A robot's tilting wrist hangs on two stub axles. This one also carries the tilt drive from a bevel wheel to the tilting body. Distances run outward from the wrist's centre along the tilt axis.

- Tilting body: 40 mm pilot bore from 28 to 32.5; six M5 threads on a 28 circle in its floor, and a 6 mm oil hole in the middle. Oil must not leak past this joint.
- Seal lip on 40 mm at 35.7–39.7; bearing, 40 mm bore, at 40–47.
- Bevel wheel: seat face at 53, bore 14.97 mm, back at 60, with six holes on the same 28 circle.
- Bearing preload and wheel position must both be adjustable at assembly.
- Oil must pass between the wheel's room and the tilting body.
- Torque up to 70 N·m; tooth force 1.6 kN at radius 44.
- 1,000 a year.

One stepped piece does everything on this side, so it is turned from 42CrMo4 and ground where bearing and seal run.

The 40 mm diameter is 0.01 oversize, for a firm fit in body and bearing. Its inner end drops to 37.75 mm for 2 mm, which makes room for an O-ring against the wall of the body's bore.

A 43.5 mm collar starts at 47.5 and ends at 52.5. That leaves 0.5 mm for a shim on each side: one sets the bearing's preload, the other the bevel wheel's depth. A 14.93 mm spigot centres the wheel with 0.04 mm of play, so it comes off for shimming.

Six 5.5 mm holes run right through, and long M5 screws of class 12.9 clamp wheel, trunnion and body together. Class 8.8 would reach only about 7 kN each and hold 59 N·m, too little. At about 10 kN each and friction of 0.1 they hold 6 × 10,000 × 0.1 × 0.014 = 84 N·m, over the 70 needed. A 6 mm hole along the axis passes the oil.

CAD program (build123d, mm):

```python
"""Drive trunnion."""

import math
from collections import namedtuple
from build123d import *

X = Vector(1, 0, 0)
Z = Vector(0, 0, 1)
Tapped = namedtuple("Tapped", "name spots way d depth through pitch", defaults=[False, None])
Drilled = namedtuple("Drilled", "name spots way d depth kind", defaults=["through"])
Bore = namedtuple("Bore", "name at way d depth cored fit above", defaults=[0, 0, False, 4])
Flat = namedtuple("Flat", "name at way w h above", defaults=[4])
Groove = namedtuple("Groove", "name at way d width depth")
Track = namedtuple("Track", "name at way corners margin width depth")


def polar(radius, angle, about=(0, 0)):
    return about[0] + radius * math.cos(math.radians(angle)), about[1] + radius * math.sin(math.radians(angle))


def circle_of(d, count, first=0, about=(0, 0)):
    return [polar(d / 2, first + 360 * k / count, about) for k in range(count)]


def corners_of(w, h, about=(0, 0)):
    return [(about[0] + u * w / 2, about[1] + v * h / 2) for u, v in ((1, 1), (-1, 1), (-1, -1), (1, -1))]


def across(axis, level=0):
    """The sketch plane square to an axis: (y, z) across X, (x, z) across Y, (x, y) across Z."""
    return Plane.YZ.offset(level) if axis.X else Plane.XZ.offset(-level) if axis.Y else Plane.XY.offset(level)


def spot(axis, level, pair=(0, 0)):
    return across(axis, level).from_local_coords(pair)


def spots(axis, level, pairs):
    return [spot(axis, level, pair) for pair in pairs]


def steps(start, *rows):
    """Corners (radius, z) of a stepped round; each row is a diameter and the z at which it ends."""
    ends = [start, *(z for _, z in rows)]
    return [(d / 2, z) for (d, _), a, b in zip(rows, ends, ends[1:]) for z in (a, b)]


def turned(outside, inside=None, lead=0.5):
    """The half section of a turned piece, with a lead-in chamfer on each square outer edge."""
    loop = outside + (inside or [(0, outside[0][1]), (0, outside[-1][1])])[::-1]
    section = []
    for before, here, after in zip(loop[-1:] + loop, loop, loop[1:] + loop[:1]):
        a, b = Vector(here) - Vector(before), Vector(after) - Vector(here)
        size = min(lead, a.length / 3, b.length / 3)
        if here[0] and a.normalized().cross(b.normalized()).Z > 0.999 and size > 0.25:
            section += [tuple(Vector(here) + way.normalized() * size)[:2] for way in (-a, b)]
        else:
            section.append(here)
    return section


def tip(gear):
    return gear.module * (gear.teeth + 2 + 2 * gear.shift)


def thinning(gear):
    return round(gear.module * (BACKLASH + QUENCH_GROWTH * gear.teeth), 2)


PLAY = 0.04
PRESS = 0.03
SNUG = 0.01
THIN_CORD = 1.5
SQUEEZED = 0.75
BACKLASH, QUENCH_GROWTH = 0.02, 0.0004  # off each gear's teeth: of its module, and of its pitch diameter
PITCH = {3: 0.5, 4: 0.7, 5: 0.8, 6: 1, 8: 1.25, 10: 1.5, 12: 1.75, 16: 2}
CLEAR = {3: 3.4, 4: 4.5, 5: 5.5, 6: 6.6, 8: 9, 10: 11, 12: 13.5, 16: 17.5}
SHIM_T = 0.5
TILT_BEARING = 40
RING_ROOM = 2 * SQUEEZED * THIN_CORD  # on the diameter
BEVEL_ADDENDUM, BEVEL_DEDENDUM, BEVEL_PLAY = 0.8, 1, 0.05
CROWN_SCREWS = circle_of(28, 6, 30)
KEY_SEAT = 0.6  # of the key's height, in the shaft
CROWN_SEAT, CROWN_BACK = 53, 60  # the web's faces, from the wrist's centre
DRIVE_TRUNNION = turned(steps(28, (40 - RING_ROOM, 30), (40 + SNUG, TILT_BEARING + 7 + SHIM_T), (43.5, CROWN_SEAT - SHIM_T), (15 - PRESS - PLAY, CROWN_BACK - 1)))
DRIVE_TRUNNION_HOLES = [Drilled("crown wheel screws", spots(Z, CROWN_SEAT - SHIM_T, CROWN_SCREWS), Z, CLEAR[5], 25 - SHIM_T), Drilled("oil way", [Z * (CROWN_BACK - 1)], Z, 6, 31)]


def facing(at, way, turn=0):
    """A place at a point, with its z along way; turn counts as angles do in across()."""
    sheet = across(way)
    u, v = polar(1, turn)
    return Plane(at, x_dir=sheet.x_dir * u + sheet.y_dir * v, z_dir=way).location


def outline(corners):
    """A polygon; a third number rounds that corner."""
    with BuildSketch() as sketch:
        Polygon(*[c[:2] for c in corners], align=None)
        for c in corners:
            if len(c) > 2:
                fillet(sketch.vertices().sort_by_distance((*c[:2], 0))[0], c[2])
    return sketch.sketch


def oblong(w, h, r=0, at=(0, 0), turn=0):
    with BuildSketch() as sketch:
        with Locations(at):
            RectangleRounded(w, h, r, turn) if r else Rectangle(w, h, turn)
    return sketch.sketch


def pad(sketch, axis, start, end, mode=Mode.ADD, draft=0):
    """Extrudes a sketch along an axis of the piece, from one level to another."""
    sheet = across(axis, start)
    extrude(sheet * sketch, amount=(end - start) * sheet.z_dir.dot(axis), taper=draft, mode=mode)


def pocket(sketch, axis, start, end):
    pad(sketch, axis, start, end, Mode.SUBTRACT)


def spun(section):
    """A half section (radius, z) revolved about Z."""
    with BuildPart() as solid:
        revolve(Plane.XZ * outline(section), Axis.Z)
    return solid.part


def pitch_of(hole):
    return hole.pitch or PITCH[hole.d]


def ream_drill(cut):
    """Diameter and depth of the hole before reaming."""
    return (cut.d - 0.2, cut.depth + 1) if cut.d <= 13 else (cut.d - 0.5, cut.depth + 0.5)


def tap_drill(hole):
    """Diameter and full depth of the hole under a thread."""
    return round(hole.d - pitch_of(hole) + 0.01, 1), hole.depth + (0 if hole.through else 2 * pitch_of(hole))


def corner_of(flat):
    return min(10.5, min(flat.w, flat.h) / 2 - 0.5)


def track_line(track, aside=0):
    return outline(track.corners).wire().offset_2d(track.margin + aside)


def cutter(cut):
    """What one machined feature takes away, with its mouth at the origin."""
    if isinstance(cut, Flat):
        with BuildPart() as room:
            pad(oblong(cut.w, cut.h, corner_of(cut)), Z, 0, cut.above)
        return room.part
    if isinstance(cut, Track):
        return Solid.extrude(Face(track_line(cut, cut.width / 2), [track_line(cut, -cut.width / 2)]), Z * -cut.depth)
    r = cut.d / 2
    if isinstance(cut, Groove):
        return spun(corners_of(cut.width, 2 * cut.depth, (r, 0)))
    if isinstance(cut, Bore):
        mouth = [(r + 0.5, cut.above), (r + 0.5, 0), (r, -0.5)][not cut.above:] if cut.fit else [(r, cut.above)]
        return spun([(0, cut.above), *mouth, (r, -cut.depth), (0, -cut.depth)])
    point = math.tan(math.radians(31))
    if isinstance(cut, Tapped) and not cut.through:
        core, depth = tap_drill(cut)
        floor = [(r, -cut.depth), (core / 2, -cut.depth), (core / 2, -depth), (0, -depth - point * core / 2)]
    elif isinstance(cut, Tapped) or cut.kind == "through":
        floor = [(r, -cut.depth - 0.5), (0, -cut.depth - 0.5)]
    elif cut.kind == "sunk":
        return spun([(0, 0.5), (cut.d + 1, 0.5), (r, -r - 0.5), (r, -cut.depth - 0.5), (0, -cut.depth - 0.5)])
    elif cut.kind == "reamed":
        core, depth = ream_drill(cut)
        floor = [(r, -cut.depth), (core / 2, -cut.depth), (core / 2, -depth), (0, -depth - point * core / 2)]
    else:
        floor = [(r, -cut.depth), (0, -cut.depth - point * r * (cut.kind != "flat"))]
    return spun([(0, 0.5), (r, 0.5), *floor])


def machine(*cuts):
    """Cuts faces, seats and holes in the piece that is being built."""
    faces = [facing(cut.at, cut.way) * cutter(cut) for cut in cuts if hasattr(cut, "at")]
    holes = [facing(at, cut.way) * tool for cut in cuts if hasattr(cut, "spots") for tool in [cutter(cut)] for at in cut.spots]
    for tools in filter(None, (faces, holes)):
        add(tools, mode=Mode.SUBTRACT)


def flank(module, teeth, shift, play, root, top):
    """Points (radius, half the tooth's angle) up an involute flank of 20 degrees."""
    involute = lambda angle: math.tan(angle) - angle
    pressure = math.radians(20)
    base = module * teeth / 2 * math.cos(pressure)
    half = (math.pi / 2 + 2 * shift * math.tan(pressure) - play / module) / teeth + involute(pressure)
    foot = max(base, root)
    radii = [root] * (base > root + 0.02) + [foot, 0.6 * foot + 0.4 * top, top]
    return [(r, half - involute(math.acos(min(base / r, 1)))) for r in radii]


def gap_wire(left, right):
    """The outline of a tooth gap from its two flanks, root first."""
    edges = [Edge.make_three_point_arc(*side[-3:]) for side in (left, right)]
    edges += [Edge.make_line(*side[:2]) for side in (left, right) if len(side) > 3]
    peak = (left[-1] + right[-1]) * 0.7 - (left[0] + right[0]) * 0.2
    return Wire.combine(edges + [Edge.make_line(left[0], right[0]), Edge.make_line(left[-1], peak), Edge.make_line(peak, right[-1])])[0]


def tooth_gaps(gear):
    """All gaps of a spur gear that has a tooth on +X."""
    points = flank(gear.module, gear.teeth, gear.shift, thinning(gear), tip(gear) / 2 - 2.25 * gear.module, tip(gear) / 2 + 0.2 * gear.module)
    sides = [[Vector(polar(r, side * (180 / gear.teeth - math.degrees(half)))) for r, half in points] for side in (1, -1)]
    with BuildSketch() as sketch:
        with PolarLocations(0, gear.teeth, 180 / gear.teeth):
            add(Face(gap_wire(*sides)))
    return sketch.sketch


def bevel_flanks(gear):
    """Both flanks of the gap on +X at the outer cone distance, with the apex at the origin."""
    angle, cone = math.atan2(gear.teeth, gear.mate), gear.module * math.hypot(gear.teeth, gear.mate) / 2
    teeth = gear.teeth / math.cos(angle)
    pitch, ray = gear.module * teeth / 2, Vector(math.sin(angle), 0, math.cos(angle))
    points = flank(gear.module, teeth, gear.shift, BEVEL_PLAY / 2, pitch + gear.module * (gear.shift - BEVEL_DEDENDUM), pitch + gear.module * (gear.shift + BEVEL_ADDENDUM + 0.25))
    sides = [[Vector(*polar(r * math.cos(angle), side * math.degrees(math.pi / teeth - half) / math.cos(angle)), cone * math.cos(angle) - (r - pitch) * math.sin(angle))
              for r, half in points] for side in (1, -1)]
    return [[p * (cone / p.dot(ray)) for p in side] for side in sides]


def bevel_gaps(gear):
    """All gaps of a bevel gear. They shrink toward the apex along a spiral of even angle."""
    near, far = 0.55 if gear.teeth == gear.mate else 0.74, 1.04
    wind = math.tan(math.radians(gear.spiral)) * math.hypot(gear.teeth, gear.mate) / gear.teeth
    sizes = [near + (far - near) * k / 6 for k in range(7)]
    gap = Solid.make_loft([Rot(0, 0, math.degrees(wind * math.log(size))) * gap_wire(*[[p * size for p in side] for side in bevel_flanks(gear)]) for size in sizes])
    return [Rot(0, 0, (k + 0.5) * 360 / gear.teeth) * gap for k in range(gear.teeth)]


def keyway_top(key):
    return key.shaft / 2 + (1 - KEY_SEAT) * key.width + 0.1


def keyway(key, section, end=None):
    pocket(oblong(keyway_top(key), key.width, 0, (keyway_top(key) / 2, 0)), Z, min(z for _, z in section), end or max(z for _, z in section))


def key_shape(key, at):
    with BuildSketch() as sketch:
        with Locations((0, at)):
            SlotOverall(key.length, key.width, rotation=90)
    return sketch.sketch


def key_floor(key):
    return key.shaft / 2 - KEY_SEAT * key.width


def round_piece(section, *cuts, gear=None, bevel=None, hub_key=None, keyway_end=None, shaft_key=None):
    with BuildPart() as piece:
        revolve(Plane.XZ * outline(section), Axis.Z)
        machine(*cuts)
        if hub_key:
            keyway(hub_key, section, keyway_end)
        if shaft_key:
            pocket(key_shape(shaft_key, shaft_key.at), X, key_floor(shaft_key), shaft_key.shaft)
        if gear:
            pocket(tooth_gaps(gear), Z, gear.start, gear.end)
        if bevel:
            add(bevel_gaps(bevel), mode=Mode.SUBTRACT)
    return piece.part


result = round_piece(DRIVE_TRUNNION, *DRIVE_TRUNNION_HOLES)
```
